A magnetic switch sits on an aluminium cylinder near a welding gun. Its glass reed must see the piston's magnet but not the welding current. Heights run from the switch's sensing face, which faces the barrel.

- Reed: 1.8 mm across, 10 mm long, axis at 1.5 mm. It closes at 4.5 mT.
- Its 0.5 mm leads run along the axis, then turn up 14 mm apart and pass through a circuit board with its underside at 5.5 mm. Their solder pads are 1.4 mm across.
- Outside field: 20 mT, AC or DC.
- Room: 28 x 9.5 mm inside the case, filled with resin afterwards.
- Fixed to the board's underside before the resin is poured.
- 8,000 a year.

The stray field has to find an easier way than through the reed. A channel of soft steel offers one: it covers the reed's back and both sides and stays open toward the barrel, where the magnet is. I expect about 15% to get through, 3 mT of the 20, under the 4.5 mT that closes the reed. That has to be measured.

The leads are magnetic too, so the channel is 24 mm long and covers them past both bends. It is 8.6 mm wide, inside the 9.5 mm room, and 5 mm high. Its back lies on the board, and its sides end 0.5 mm from the sensing face, just beyond the reed's glass.

DC01 is soft, cheap and folds to a 0.5 mm inside radius. At 1 mm thick it is stamped and folded in one progressive die. Two 2.6 mm holes let the leads through with 0.6 mm round their pads. It is tinned and soldered to the board.

The part in CadQuery (millimetres):

```python
"""Reed shield. Soft iron that leads the field of the welding current past the reed and its leads. It is open toward the barrel, at -Z.
Z = 0 is the inner face of its back; the switch's sensing face is at Z = -4.5."""

import cadquery as cq

BOARD_Z = 5.5
REED_SPAN = 14
SHIELD_W, SHIELD_T, SHIELD_R, SHIELD_L, SHIELD_Z, SHIELD_HOLE = 8.6, 1, 0.5, 24, 0.5, 2.6
UP = (True, True, False)

SHIELD_DEPTH = BOARD_Z - SHIELD_Z - SHIELD_T

channel = (
    cq.Workplane("XY", origin=(0, 0, -SHIELD_DEPTH))
    .box(SHIELD_L, SHIELD_W - 2 * SHIELD_T, SHIELD_DEPTH, centered=UP)
    .edges("|X and >Z")
    .fillet(SHIELD_R)
)

shield = (
    cq.Workplane("XY", origin=(0, 0, -SHIELD_DEPTH))
    .box(SHIELD_L, SHIELD_W, SHIELD_DEPTH + SHIELD_T, centered=UP)
    .edges("|X and >Z")
    .fillet(SHIELD_R + SHIELD_T)
    .cut(channel)
    .faces(">Z")
    .workplane(origin=(0, 0, SHIELD_T))
    .rarray(REED_SPAN, 1, 2, 1)
    .hole(SHIELD_HOLE)
)

result = shield
```
